A racing quadcopter needs a roof that closes its body and carries a 220 g battery, which pulls with 22 N at 10 g. Measured from the centre between the motors, y forward, the plate rests on 5 mm posts at (±13.5, 26), (±13.5, -26) and (±10.5, -74.5) mm, and on two nose cheeks that offer a flat at x 10.5 to 16.5, y 45 to 56.8, with an M3 thread at (±13.5, 50.5). Beyond y 56.8 the cheeks step up. All posts have M3 threads. Behind y -79 a tail holder 27 mm wide rises past the plate's level.

A camera mount 18.6 mm wide rises through the plate's level from y 39.5 forwards. Just behind it two battery leads, 4.5 mm thick and side by side, turn down at y 32. The battery strap is 15 mm wide and goes round the plate near y 0. Propellers 130 mm across turn about (±88, ±71) at this height and need 4 mm of air. The yearly need is 400.

The battery is the load that counts. Its strap pulls near y 0, midway between posts 52 mm apart, so 22 N gives 22 x 52 / 4 = 286 N mm. I route the plate from 2.5 mm phenolic laminate. Its weakest section has 9.5 mm left on each side of a window, 20 mm³ in all, so it sees about 14 MPa.

Eight 3.2 mm holes take the screws. The front is a fork: a slot 19 mm wide clears the camera mount by 0.2 mm a side and runs back to y 25, narrowing, so that the battery leads drop through behind the mount. The two prongs end at y 55.4, short of the cheeks' step.

Near y 0 the sides draw in to 34 mm over a length of 17 mm. The strap lies in that waist and can't creep along the plate. At the rear the edge stays at x 17, about 6 mm from the blades. Two windows in the middle save weight where the plate can spare it.

The part in CadQuery (millimetres):

```python
"""Top plate."""

import cadquery as cq

PLATE_T = 2.5
M3_HOLE = 3.2
POST_X, POST_Y = 13.5, 26
TAIL_POST_X, TAIL_POST_Y = 10.5, -74.5
CORNERS = [(1, -1), (1, 1), (-1, -1), (-1, 1)]  # signs of x and y at the four corners
TOP_OUTLINE = [(5.5, 25, 2), (9.5, 35, 3), (9.5, 55.4, 1), (17, 55.4, 2), (17, 44.5, 2), (20.7, 40.5, 3), (20.7, 13, 3), (17, 9, 2),
               (17, -8, 2), (18.7, -11, 2), (18.7, -28.5, 3), (15, -33, 2), (15, -54, 2), (17, -57, 2), (17, -66, 2), (14.5, -69, 2),
               (14.5, -78.5, 3.5), (6.5, -78.5, 3), (4.5, -73, 1.5)]
TOP_WINDOWS = [[(4, 8, 2), (7.5, 4, 2), (7.5, -14, 2), (4, -17, 2)], [(4, -20, 1.5), (4, -30, 1.5)]]
CHEEK_TOP_SCREW = 50.5


def outline(corners):
    """A plate through corners (x, y, radius)."""
    body = cq.Workplane("XY").polyline([c[:2] for c in corners]).close().extrude(PLATE_T)
    for x, y, radius in corners:
        if radius:
            body = body.edges(cq.selectors.NearestToPointSelector((x, y, PLATE_T / 2))).fillet(radius)
    return body


def about_y(half):
    return outline(half + [(-x, y, r) for x, y, r in reversed(half)])


def pair(x, y):
    return [(x, y), (-x, y)]


def four(x, y):
    return [(sx * x, sy * y) for sx, sy in CORNERS]


POSTS = four(POST_X, POST_Y) + pair(TAIL_POST_X, TAIL_POST_Y)
TOP_SCREWS = POSTS + pair(POST_X, CHEEK_TOP_SCREW)

plate = about_y(TOP_OUTLINE)
for window in TOP_WINDOWS:
    plate = plate.cut(about_y(window))
screw_holes = cq.Workplane("XY").pushPoints(TOP_SCREWS).circle(M3_HOLE / 2).extrude(PLATE_T)

result = plate.cut(screw_holes)
```
